This is the pivot of the pull handle on a battery-driven wrapping robot.

- Two steel cheeks carry it. They are 8 thick, 100 apart over their outer faces, and have 16.2 holes.
- Between them the handle turns on two 16 mm composite bushes. The middle of each bush lies 10 mm inboard of the middle of its cheek.
- The handle swings 33 degrees. At the end it meets a stop 45 mm from the pivot, while the hands push 728 mm away with up to 300 N. The pivot then takes about 5 kN across.
- It must come out from the left side without disturbing the cheeks, and must not work loose.
- Indoors, with occasional damp from floor cleaning.
- 200 a year.

The stop's short lever decides the strength: 300 N x 728 / 45 is 4.9 kN, taken as 5. Each side carries 2.5 kN over 10 mm, or 25 N m. On a 15.95 mm shank, with a modulus of 398 mm³, that is 63 MPa. C45 takes this easily and gives the bushes a firm surface to run on.

The pin is turned in one piece and zinc plated. A head 25 across and 4 thick bears on the left cheek, so the pin can only leave that way. At the other end a groove 12 across and 1.5 wide starts 101.2 mm under the head, just outside the right cheek. A standard retaining clip snaps into it, so no thread can work loose.

The groove keeps clear of a wide bracket. The cheeks are welded into a bracket and painted: the weldment may be 1 mm over its 100, and the paint adds up to 0.2, so the groove leaves 1.2. If it left only 0.2, the cheek could cover 1 mm of it, and the clip would not go in. The clip is 1.3 thick, so even on the widest bracket it has 0.2 to spare. The shank is 106.2 mm long. The end play, up to 1.4 mm on a bracket of 100, does no harm, as the flanges of the bushes keep the handle in the middle.

Beyond the groove 3.5 mm of full shank remains to hold the clip, with a 1 mm chamfer that leads the pin through the bushes.

The model, in CadQuery:

```python
"""Tiller pin."""

import cadquery as cq

BRACKET_HALF = 50

groove = 2 * BRACKET_HALF + 1.2  # the welded bracket may be 1 over, and its paint adds 0.2

head = cq.Workplane("XY").circle(25 / 2).extrude(4).faces(">Z").edges().chamfer(1)
shank = cq.Workplane("XY").circle(15.95 / 2).extrude(-groove - 5).faces("<Z").edges().chamfer(1)
ring = cq.Workplane("XY", origin=(0, 0, -groove)).circle(25 / 2).circle(12 / 2).extrude(-1.5)

result = head.union(shank).cut(ring)
```
